This spring makes a dial click at five settings, and also keeps the dial on its post. Datum: the dial's axis and the post's end face; sizes in mm.
- The post is 8 in diameter. A 2.9 screw with a 5.5 head holds the spring on its end.
- A key on the post, 1.4 wide and 1 proud, lies 2.9 to 3.9 below the axis.
- The dial's floor lies 0.2 behind the post's end. Its bore is 8.3.
- The housing's rim lies 0.1 behind the dial's back, about 15.5 from the axis. The spring presses the dial on to it.
- Five V notches in the floor, 0.7 deep with 30° flanks, run from radius 7.5 to 11.5. One is straight above the axis at each setting.
- Click torque: about 25 N·mm, from either direction.
- Free room: radius 12.7.
- 20,000 needed each year.

One stamping from hard 301 strip, 0.4 mm thick, can be washer and spring at once. The hub lies on the post under the screw and reaches past the 8.3 mm bore at its lower side, so the dial cannot come off. A 1.5 mm slot in the hub fits the key and stops the spring from turning with the dial.

A straight arm from the hub to the notches would be short and stiff. So the arm leaves the hub at its lower side and curls round it, inside the free room, before it ends in a 3 mm wide nose at radius 9.5.

The nose is bent to a 2 mm outer radius and hangs 1.04 mm below the hub. It is lifted about 0.45 mm in a notch and 0.84 mm between notches. I estimate 3 N between notches. The nose leaves the flank at a lift of 0.57 mm, where the force is 3 × 0.57 / 0.84 = 2 N. With friction of 0.2 this gives 2 × tan(30° + 11.3°) × 9.5 = 17 N·mm, and the dial's rubbing on the housing's rim adds 0.2 × 2 × 15.5 = 6 N·mm. That makes 23 N·mm, but only 19 once the spring has pushed the dial back by its 0.1 mm of play, which is 6 short. This is to be tested, as the arm may prove stiffer. If it does not, the nose must hang 1.2 mm below the hub, not 1.04, to reach 25 N·mm.

The part in build123d (millimetres):

```python
"""Detent spring."""

from build123d import *

DETENT_R = 9.5
LEAF_T, BEND_R = 0.3, 4  # LEAF_T is only leaf()'s default, as this part's strip is DETENT_T thick; an inside bend radius is BEND_R thicknesses
DETENT_W, DETENT_T, DETENT_HOLE_D = 3, 0.4, 3
DETENT_PATH = [(-3.5, DETENT_T / 2), (-2.1, DETENT_T / 2), (0, -1.2), (1.8, 0)]
DETENT_HUB = [(-3.5, DETENT_R + DETENT_W / 2, 0), (-5.2, DETENT_R + DETENT_W / 2, 3), (-11, 5, 4), (-11, -5, 4), (-0.75, -5, 0.3), (-0.75, -2.7, 0.3), (0.75, -2.7, 0.3), (0.75, -5, 0.3),
              (4, -5, 2), (4, 3.5, 3), (-3.2, 3.5, 1.2), (-3.2, 0.5, 1.45), (-6.2, 0.5, 1.45), (-6.2, DETENT_R - DETENT_W / 2, 2.5), (-3.5, DETENT_R - DETENT_W / 2, 0)]  # x, y, radius


def leaf(path, width, t=LEAF_T):
    """Spring strip bent along a path in x and z."""
    with BuildPart() as strip:
        with BuildLine(Plane.XZ) as line:
            FilletPolyline(*path, radius=(BEND_R + 0.5) * t)
        with BuildSketch(Plane(line.line @ 0, x_dir=(0, 1, 0), z_dir=line.line % 0)):
            Rectangle(width, t)
        sweep(path=line.line)
    return strip.part


with BuildPart() as spring:
    with BuildSketch() as flat:
        Polygon(*[p[:2] for p in DETENT_HUB], align=None)
        for x, y, r in DETENT_HUB[1:-1]:
            fillet(flat.vertices().sort_by_distance((x, y, 0))[0], r)
        Circle(DETENT_HOLE_D / 2, mode=Mode.SUBTRACT)
    extrude(amount=DETENT_T)
    add(Pos(0, DETENT_R) * leaf(DETENT_PATH, DETENT_W, DETENT_T))

result = spring.part
```
